- Closes a thermostat's front unit, supports its circuit board and locates the unit on the wall plate.
- Datum: box centre on the wall; z into the room, mm.
- Plate face: z 1. Guides 16 wide, inner faces at y ±37, rise to z 12.5. Lugs 15 wide at x ±21.5, y ±30 to ±31, rise to z 4.7.
- Box screw heads: 6 across, 2 high, 30 from centre on either axis. Air from the upper and lower ones must not reach the corner vents.
- Power module's lid: 50 square, top at z 2.7. Its link shroud: 12.9 x 5.2 at (13.5, 10.6), rises to z 6.6.
- Shell rim: 75.4 x 62 at z 5, with bosses for 2.2 screws at (±33.3, 20) and (±32.3, −20).
- Board: 71.8 x 58.2, back at z 7. Chips 1.8 high stand at (−6, 0), 16 square, and (26, 3), 4 square. Keys push at y −17.7, a connector at y 26.4.
- The outer frame presses at z 5, beyond x ±38.2 and, at x ±11.8, beyond y ±31.5.
- Face push: 100 N. Yearly need: 100,000.

This is a straight-pull moulding in flame-retardant PC-ABS: a 1.5 panel from z 3.5 to 5, with supports on both faces. Feet, side rails and hoods stand 2.5 high on the plate. They carry the push to the wall and leave room for the 2 mm screw heads. Rails and hoods lie under the frame's pressure points, so that load passes straight through.

Forks at top and bottom clear the guides by 0.15 a side. Ramps at 45 degrees lead in a unit held up to 2.3 too high or low. The hoods wall off the upper and lower box screws on all four sides. With only three walls, each would be open toward the centre, 22.6 wide, and air would slip through the 0.8 gap over the lid to the panel's vents and on to the corner vents. So each hood has a fourth wall, 0.6 thick and 2.5 high, from y ±25.4 to ±26 across its full width; this clears the lid by 0.4 and the screw heads by at least 0.3.

On the room side, spacers, six posts and two edge lips, all 2 high, support the board near the keys and under the connector. The chips would have only 0.2 of air, so pockets 0.4 deep raise it to 0.6 and leave 1.1 of wall. Screw heads sit in seats 0.6 deep.

The part in CadQuery (millimetres):

```python
"""Back cover."""

import math

import cadquery as cq

DRAFT, RIB_DRAFT = 1, 0.5
PLAY = 0.2  # a side, between mouldings
PILOT_PLAY = 0.15  # a side, in the guides that bring the link together
RIB = 1.0
RELIEF = 0.4  # depth of the pockets over the boards' tallest parts
HOOK_X = 21.5
REST_X = 38.2
SHELL_W = 75.4
SHELL_H = 62
SHELL_R = 3.8
SHELL_WALL = 1.5
SHELL_RIM = 5
VENT_PITCH = 4
SCREW_CLEAR = 2.5
SCREW_SINK = 0.6
BOSS_D = 4.6
SCREWS = [(side * x, y) for x, y in ((33.3, 20), (32.3, -20)) for side in (-1, 1)]
KEY_Y = -17.7
KEY_PITCH = 16.2
CONTACT_Y = 26.4
LOGIC_Z = 7
CHIP_X, CHIP_Y, CHIP_W, REGULATOR_X, REGULATOR_Y, REGULATOR_W = -6, 0, 16, 26, 3, 4  # the room that each takes with its leads
LINK_X, LINK_Y, LINK_PITCH, LINK_PINS = 13.5, 10.6, 2.54, 4
SHROUD_L, SHROUD_W = LINK_PINS * LINK_PITCH + 2 * PILOT_PLAY, LINK_PITCH + 2 * PILOT_PLAY  # one bore takes header and socket
SHROUD_WALL = 1.2
COVER_W, COVER_T, POST_D, LIP_T, LIP_L = 80, 1.5, 2, 1.2, 28
FOOT_D, FOOT_X, FOOT_Y, RAIL_L = 2.8, 35.5, 28.8, 46  # feet under the shell's corners, rails under the frame's ribs
COVER_Z = SHELL_RIM - COVER_T
POSTS = [(x, y) for y in (KEY_Y, CONTACT_Y) for x in (-KEY_PITCH, 0, KEY_PITCH)]  # level with the keys, between them, and behind the connector
HOOD_W, HOOD_FROM, HOOD_TO, RAMP_PITCH = 24.6, 25.4, 34.5, 6  # round the box screws at top and bottom
HOOD_INNER_T = 0.6  # the hoods' walls toward the centre, between the lid and the screws' heads
PLATE_T = 1
LUG_W = 15
GUIDE_Y = 37
GUIDE_W = 16


def rounded_block(w, h, r, z0, z1, taper=0, x=0, y=0):
    """A rounded rectangle, w by h at z0, that narrows by its draft toward z1."""
    outline = cq.Sketch().rect(w, h).vertices().fillet(r)
    return cq.Workplane("XY", origin=(x, y, z0)).placeSketch(outline).extrude(z1 - z0, taper=taper)


def relief(w, h, x, y, z, way):
    """A shallow pocket with sloping sides, sunk up (1) or down (-1) from z. Its floor is w by h."""
    return rounded_block(w + 2 * RELIEF, h + 2 * RELIEF, RELIEF + 0.1, z, z + way * RELIEF, 45, x, y)


seat, stand = GUIDE_Y - PILOT_PLAY, PLATE_T - COVER_Z
ramp = (
    cq.Workplane("YZ")
    .polyline([(HOOD_TO - 0.3, COVER_Z), (HOOD_TO - 0.3, COVER_Z + HOOD_TO - seat), (HOOD_TO, COVER_Z + HOOD_TO - seat), (seat, COVER_Z)])
    .close()
    .extrude(1.2 * RIB / 2, both=True)
)

cover = rounded_block(COVER_W, SHELL_H, SHELL_R, COVER_Z, SHELL_RIM).union(
    rounded_block(HOOD_W, 2 * (GUIDE_Y + 2 * PLATE_T), 0.5, COVER_Z, SHELL_RIM)
)
forks = (  # forks for the plate's guides
    cq.Workplane("XY", origin=(0, 0, COVER_Z))
    .rarray(1, 2 * (seat + 2), 1, 2)
    .rect(GUIDE_W + 2 * PILOT_PLAY, 4)
    .extrude(COVER_T)
)
cover = cover.cut(forks)
for x in (-HOOK_X, HOOK_X):  # notches for its lugs
    for y in (-SHELL_H / 2, SHELL_H / 2):
        cover = cover.cut(rounded_block(LUG_W + 1, 2 * SHELL_WALL, 0.5, COVER_Z, SHELL_RIM, x=x, y=y))

# spacers, posts and lips that carry the board
carriers = (
    cq.Workplane("XY", origin=(0, 0, SHELL_RIM))
    .pushPoints(SCREWS)
    .circle(BOSS_D / 2)
    .pushPoints(POSTS)
    .circle(POST_D / 2)
    .rarray(SHELL_W - 2 * (SHELL_WALL + PLAY) - LIP_T, 1, 2, 1)
    .rect(LIP_T, LIP_L)
    .extrude(LOGIC_Z - SHELL_RIM, taper=RIB_DRAFT)
)
cover = cover.union(carriers)

# feet, rails, and hoods that close round the box screws, to keep the box's air from the vents; all stand on the plate
lean = -stand * math.tan(math.radians(RIB_DRAFT))
hollow = (
    cq.Workplane("XY", origin=(0, 0, PLATE_T))
    .rarray(1, HOOD_FROM + HOOD_INNER_T + HOOD_TO - RIB, 1, 2)
    .rect(HOOD_W - 2 * RIB + 2 * lean, HOOD_TO - RIB - HOOD_FROM - HOOD_INNER_T + 2 * lean)
    .extrude(-stand, taper=RIB_DRAFT)
)
hoods = (
    cq.Workplane("XY", origin=(0, 0, COVER_Z))
    .rarray(1, HOOD_FROM + HOOD_TO, 1, 2)
    .rect(HOOD_W, HOOD_TO - HOOD_FROM)
    .extrude(stand, taper=RIB_DRAFT)
    .cut(hollow)
)
feet = (
    cq.Workplane("XY", origin=(0, 0, COVER_Z))
    .rarray(2 * FOOT_X, 2 * FOOT_Y, 2, 2)
    .circle(FOOT_D / 2)
    .rarray(2 * REST_X + LIP_T, 1, 2, 1)
    .rect(LIP_T, RAIL_L)
    .extrude(stand, taper=RIB_DRAFT)
)
cover = cover.union(hoods).union(feet)

for x in (-RAMP_PITCH / 2, RAMP_PITCH / 2):  # ramps lead the guides into the forks
    for turn in (0, 180):
        cover = cover.union(ramp.translate((x, 0, 0)).rotate((0, 0, 0), (0, 0, 1), turn))

# screw holes, window for the link's shroud, vents
openings = (
    cq.Workplane("XY", origin=(0, 0, COVER_Z))
    .pushPoints(SCREWS)
    .circle(SCREW_CLEAR / 2)
    .center(0, 20)
    .rarray(VENT_PITCH, 1, 10, 1)
    .slot2D(6, 1.5, 90)
    .extrude(LOGIC_Z - COVER_Z, taper=-DRAFT)
)
window = rounded_block(
    SHROUD_L + 2 * SHROUD_WALL + 1.2, SHROUD_W + 2 * SHROUD_WALL + 1.2, 1.5, COVER_Z, LOGIC_Z, -DRAFT, LINK_X, LINK_Y
)
cover = cover.cut(openings).cut(window)

# seats for the screws' heads
seats = cq.Workplane("XY", origin=(0, 0, COVER_Z)).pushPoints(SCREWS).circle(BOSS_D / 2).extrude(SCREW_SINK)
cover = cover.cut(seats)

for x, y, w in ((CHIP_X, CHIP_Y, CHIP_W), (REGULATOR_X, REGULATOR_Y, REGULATOR_W)):  # room over controller and regulator
    cover = cover.cut(relief(w, w, x, y, SHELL_RIM, -1))

result = cover
```
